A therapy glove bends a weak thumb with an air drive along its back. The stall is the sleeve that ties the thumb to that drive. Datum: the middle of the stall's mouth, on the thumb's back, which at rest follows an arc of 40 mm radius.

- Thumb up to 68 mm round.
- Joints at 25° and 50° along the arc. Each moves between straight and 43°, and rests at 25°.
- Three drive holders are sewn to the back at 12.5°, 37.5° and 62.5°. Their feet are 20 mm wide, and the needle needs access from both faces.
- The mouth is sewn to a cloth panel 23 mm wide.
- Suction pulls the stall against the thumb's tip with about 10 N.
- Worn on bare skin; 30,000 a year.

Suction can straighten the thumb only if its tip has something to push against, so the stall is closed at the end. I use 1.5 mm stretch cloth, shaped on a last to the resting thumb. It is 27 × 23 mm outside and 76 mm round inside.

The back is flat for 20 mm between rounded shoulders, as wide as the holders' feet.

When a joint straightens, the cloth under it must grow by about 9 mm. A gather 4.5 mm high under each joint pays out some 5 mm, and stretch gives the rest.

The needle has to reach both faces, so the stall is one piece folded over the tip. Each side is slit 5.5 mm below the back, almost to the end. It lies open while the holders are sewn on, and a seam along each slit then closes it.

CAD program (CadQuery, mm):

```python
"""Thumb stall. One piece of stretch cloth for each finger. It is folded over the fingertip, and lies open until its drive holders are sewn on; then a zigzag seam closes each side."""

import math
import cadquery as cq

PITCH = 22.5
CLIP_L = 7
AXIS_H = 11  # of the bellows above the cloth
REST = 25  # degrees by which a knuckle's folds are bent at rest
FOLD_L = PITCH - CLIP_L
FOLD_R = FOLD_L / math.radians(REST)
LEG = CLIP_L / 2 + FOLD_R * math.tan(math.radians(REST / 2))
CURL_R = LEG / math.tan(math.radians(REST / 2))
THIN_CLOTH = 1.5
BACK_R = CURL_R - AXIS_H  # of the cloth on a resting finger
WIDE, HIGH, KNUCKLES, MOUTH = 27, 23, 2, -0.5  # outside; the mouth lies so many knuckles beyond the first drive holder
SHOULDER_R = 3.5
STALL_SEAM = 5.5
TIP_L = 1.5
GATHER, GATHER_LEAN = 4.5, 30  # height and flank of the fold under each joint


def on_finger(angle):
    """A place on the back of a resting finger, so many degrees beyond its stall's mouth."""
    return cq.Location((0, 0, -BACK_R)) * cq.Location((0, 0, 0), (1, 0, 0), -angle) * cq.Location((0, 0, BACK_R))


FINGER_AXIS = (0, -BACK_R, 0), (-1, -BACK_R, 0)  # two points in the XZ workplane
STALL_TURN = (KNUCKLES - MOUTH) * REST


def stall_form(wall=0, past=0):
    """A resting finger with a flat back, a round tip and a gather under each joint: the stall's outside, or the inside of that wall."""
    r, middle = WIDE / 2 - wall, WIDE / 2 - HIGH
    shoulder = SHOULDER_R - wall
    outline = (
        cq.Workplane("XY")
        .moveTo(r, middle)
        .lineTo(r, -wall - shoulder)
        .tangentArcPoint((r - shoulder, -wall), relative=False)
        .lineTo(shoulder - r, -wall)
        .tangentArcPoint((-r, -wall - shoulder), relative=False)
        .lineTo(-r, middle)
        .threePointArc((0, middle - r), (r, middle))
        .close()
    )
    section = cq.Sketch().face(outline.val())
    half = (
        cq.Sketch()
        .face(outline.val())
        .push([(-WIDE / 2, -HIGH / 2)])
        .rect(WIDE, 2 * HIGH, mode="s")
        .reset()
    )
    tip = (
        cq.Workplane("XZ")
        .placeSketch(half)
        .revolve(180, (0, 0, 0), (0, 1, 0))
        .union(cq.Workplane("XZ").placeSketch(section).extrude(TIP_L))
    )

    rim, land = r - 0.4, 0.25 + (THIN_CLOTH - wall) * math.tan(math.radians(45 - GATHER_LEAN / 2))
    foot = land + (GATHER + 0.5) * math.tan(math.radians(GATHER_LEAN))
    gather = (
        cq.Workplane("YZ")
        .polyline([(-foot, 0), (-foot, rim - GATHER - 0.5), (-land, rim), (land, rim), (foot, rim - GATHER - 0.5), (foot, 0)])
        .close()
        .revolve(360, (0, 0, 0), (1, 0, 0))
    )

    form = cq.Workplane("XZ").placeSketch(section).revolve(STALL_TURN, *FINGER_AXIS)
    if past:
        form = form.union(cq.Workplane("XZ").placeSketch(section).extrude(past))
    form = form.union(cq.Workplane(obj=tip.val().moved(on_finger(STALL_TURN) * cq.Location((0, TIP_L, 0)))))
    for k in range(1, math.ceil(STALL_TURN / REST)):
        place = on_finger(k * REST) * cq.Location((0, 0, middle - GATHER - 0.4))
        form = form.union(cq.Workplane(obj=gather.val().moved(place)))
    return form


# The finger goes to the closed end, and is the strut against which suction pulls. The gathers pay out as it straightens, and the back stretches as it curls
# The cloth is shaped on a last to the resting finger, instead of being cut flat
sleeve = stall_form().cut(stall_form(THIN_CLOTH, 1))

seams = cq.Workplane("XZ").moveTo(0, -STALL_SEAM).rect(WIDE + 2, 0.2).revolve(STALL_TURN, *FINGER_AXIS)
tip_seam = cq.Workplane("XZ").moveTo(0, -STALL_SEAM).rect(WIDE + 2, 0.2).extrude(2 - WIDE / 2)
sleeve = sleeve.cut(seams).cut(cq.Workplane(obj=tip_seam.val().moved(on_finger(STALL_TURN))))

result = sleeve
```
